- Guides the standing leg of a cable carrier beside a lift, so that it doesn't sway as the lift runs at up to 500 mm/s.
- Datum: the two M4 screws of the carrier's fixed end, at x ±9 mm, z 0; z up.
- Carrier: 33 mm wide, 20 mm thick, 110 g without leads. Its end tongue reaches 10 mm below the datum, and its bend rolls up to z 337.
- Behind stand two support plates with M4 threads at x ±9: z -24 and 0 on the lower, z 369 and 393 on the upper. The top pair also holds a cable comb.
- The carrier rubs on whatever guides it. Dry hall, some dust.
- One per lift, 200 a year.

The load is tiny; what counts is a smooth channel that rubbing doesn't spoil. Stainless 304 sheet, 1.5 mm thick, needs no coating that the carrier could wear off. It is laser-cut with all its holes and bent twice into a U.

It is 36 mm wide inside, 39 mm outside. The bends' 1.5 mm inside radii leave 33 mm of the floor flat, so the carrier lies flat, with 1.5 mm on each side between the walls. A width of 34 mm inside would leave only 31 mm flat, and a square-edged carrier would ride 0.4 mm up on the radii. The walls stand 12.5 mm above the floor, enough to hold a 20 mm leg sideways while its front stays open.

The trough is 446 mm long, from z -40 to z 406, so the bend never leaves it. Its own fixing screws sit at z -24 and z 369, below the carrier's end and above the highest point of the bend. Their heads therefore never lie under the carrier. Two 3.4 mm holes sit near the upper end.

The model, in CadQuery:

```python
"""Carrier trough.

The origin is the middle of its lower rear edge, 40 mm below the datum. TROUGH_Z, TROUGH_PLATE_ZS and the height
in TROUGH_SPARE count from the hall floor, 294 mm below the datum.
"""

import cadquery as cq

SIDES = (-1, 1)
CLEAR = {3: 3.4, 4: 4.5, 5: 5.5, 6: 6.6, 10: 11}
SHEET = 1.5
CARRIER_SCREW_X = 9
TROUGH_W, TROUGH_H, TROUGH_Z, TROUGH_SPARE = 39, 14, (254, 700), (6, 635)
TROUGH_PLATE_ZS = (280, 673)
TROUGH_SCREW_Z = -10
COMB_Z = 14


def block(width, depth, radius):
    """A full-height block from the trough's open front, with its two rear edges rounded."""
    return (
        cq.Workplane("XY", origin=(0, -TROUGH_H, 0))
        .box(width, depth, TROUGH_Z[1] - TROUGH_Z[0], centered=(True, False, False))
        .edges("|Z and >Y")
        .fillet(radius)
    )


def drills(d, points):
    """Drills through the rear wall, at points (x, z)."""
    return cq.Workplane("XZ").pushPoints(points).circle(d / 2).extrude(SHEET)


z0 = TROUGH_Z[0]
rows = [middle + z for middle in TROUGH_PLATE_ZS for z in (TROUGH_SCREW_Z, COMB_Z)]

# The inside radius of the bends is one thickness
trough = block(TROUGH_W, TROUGH_H, 2 * SHEET).cut(block(TROUGH_W - 2 * SHEET, TROUGH_H - SHEET, SHEET))
trough = trough.cut(drills(CLEAR[4], [(s * CARRIER_SCREW_X, z - z0) for s in SIDES for z in rows]))
trough = trough.cut(drills(CLEAR[3], [(s * TROUGH_SPARE[0], TROUGH_SPARE[1] - z0) for s in SIDES]))

result = trough
```
